This housing collects the air from a robot vacuum's fan, holds the fan's motor and blows rearward. Datum: fan axis, z from the floor, rear +y.

The impeller is 60 across, its rim between z 16 and 20.5, 10,800 rpm, up to 2.4 l/s. It is hollow below: 29 mm wide at the narrowest, its roof rising from z 28 at the edge to 30.4 at the middle, and at z 29 over the heads of the motor's screws, with a 5 mm hub down to z 27. The motor stands inside that hollow, shaft up: can 24.4 x 12.3, front face z 25.2, boss 6 x 1.2, two M2 threads 17 apart that take at most 1.5 mm of screw.

A cover closes the housing at z 28.2. Four chassis posts end at z 26.8, at (28.3, 25.8), (29, −28.6), (−31.9, −29.4), (−44.5, 24), with 2.05 pilots. Leads run below z 13.5. Walls stand at y −41.5 and, forward of the axis, at x ±46. A battery fills the space behind from x −12 to 56, so the air must leave on its −x side. 200,000 a year.

The air has to be gathered round the impeller and leave beside the battery, so the housing is a spiral with a straight outlet, moulded in ABS with 1.4 mm walls.

Three arcs widen the gap from about 2 mm at the tongue to 10 mm where the outlet begins. The outlet is 28 mm wide, from x −40 to −12, and 12.8 mm high. At 2.4 l/s the air leaves at 0.0024 / 0.00036 = 6.7 m/s.

The motor sits in a dome that rises into the impeller's hollow, which saves height. The dome is cored from below to 24.8 mm and is 27.6 mm across at its top, z 26.7, just 0.3 mm under the impeller's hub. That top is 1.5 mm thick, so an M2 x 3 screw enters the can by 1.5 mm and no more.

Four ears, 1.4 mm thick, rest on the posts; the cover's screws pass through them. Everything draws up or down, without slides.

CAD program (CadQuery, mm):

```python
"""Fan scroll."""

import math
import cadquery as cq

DRAFT = 1
THIN = 1.4
LARGE_HOLE = 2.9
LARGE_BOSS = 5.6
FAN_MOTOR_D = 24.4
FAN_BOSS = 6
FAN_SCREW_X = 8.5
DOME_T = 1.5
FAN_MOTOR_Z = 25.2
SCROLL_Z = 14
SCROLL_TOP = 28.2
SCROLL_R, SCROLL_STEP, TONGUE_X, OUTLET_Y = 33.75, 2.5, -12, 42
FAN_EARS, EAR_Z = [(28.3, 25.8), (29, -28.6), (-31.9, -29.4), (-44.5, 24)], SCROLL_TOP - THIN


def lean(height, angle=DRAFT):
    return abs(height) * math.tan(math.radians(angle))


def section(*points):
    """A half section in (r, z), revolved about the Z axis."""
    return cq.Workplane("XZ").polyline(points).close().revolve(360, (0, 0), (0, 1))


def slab(plan, root, tip):
    """A drafted extrusion: the plan lies at the height root, and narrows down toward tip."""
    return plan.extrude(root - tip, taper=DRAFT).mirror("XY").translate((0, 0, root))


def scroll_plan(grow, end=OUTLET_Y):
    """The fan's volute: three arcs about the corners of a small square, and a straight outlet."""
    a, r = SCROLL_STEP / 2, SCROLL_R + grow
    tongue = (TONGUE_X + grow, math.sqrt(r * r - (TONGUE_X + grow - a) ** 2) - a)
    right, front, left = (r + a, -a), (-a, -r - 3 * a), (-r - 5 * a, a)
    return (
        cq.Workplane("XY")
        .moveTo(*tongue)
        .lineTo(tongue[0], end)
        .lineTo(left[0], end)
        .lineTo(*left)
        .tangentArcPoint(front, relative=False)
        .tangentArcPoint(right, relative=False)
        .threePointArc((a, r - a), tongue)
        .close()
    )


dome = FAN_MOTOR_D + 0.4
dome_top = FAN_MOTOR_Z + DOME_T
boss_r, lead = (FAN_BOSS + 0.1) / 2, 0.3

ears = (
    cq.Workplane("XY", origin=(0, 0, EAR_Z))
    .pushPoints(FAN_EARS)
    .circle((LARGE_BOSS + 2.8) / 2)
    .extrude(THIN, taper=-DRAFT)
)

dome_r = dome / 2 + THIN
dome_body = section(
    (0, SCROLL_Z + THIN),
    (dome_r + lean(dome_top - SCROLL_Z - THIN), SCROLL_Z + THIN),
    (dome_r, dome_top),
    (0, dome_top),
)

# The motor's pocket, and the hole for its boss with a lead-in chamfer
motor_pocket = section(
    (0, SCROLL_Z),
    (dome / 2 + lean(FAN_MOTOR_Z - SCROLL_Z), SCROLL_Z),
    (dome / 2, FAN_MOTOR_Z),
    (boss_r + lead, FAN_MOTOR_Z),
    (boss_r, FAN_MOTOR_Z + lead),
    (boss_r, dome_top),
    (0, dome_top),
)

screw_holes = (
    cq.Workplane("XY", origin=(0, 0, FAN_MOTOR_Z))
    .pushPoints([(-FAN_SCREW_X, 0), (FAN_SCREW_X, 0)])
    .circle(2.2 / 2)
    .extrude(DOME_T)
)

ear_holes = (
    cq.Workplane("XY", origin=(0, 0, EAR_Z))
    .pushPoints(FAN_EARS)
    .circle(LARGE_HOLE / 2)
    .extrude(THIN)
)

scroll = (
    slab(scroll_plan(THIN), SCROLL_TOP, SCROLL_Z)
    .union(ears)
    .cut(slab(scroll_plan(0, OUTLET_Y + 3), SCROLL_TOP, SCROLL_Z + THIN))
    .union(dome_body)
    .cut(motor_pocket)
    .cut(screw_holes)
    .cut(ear_holes)
)

result = scroll
```
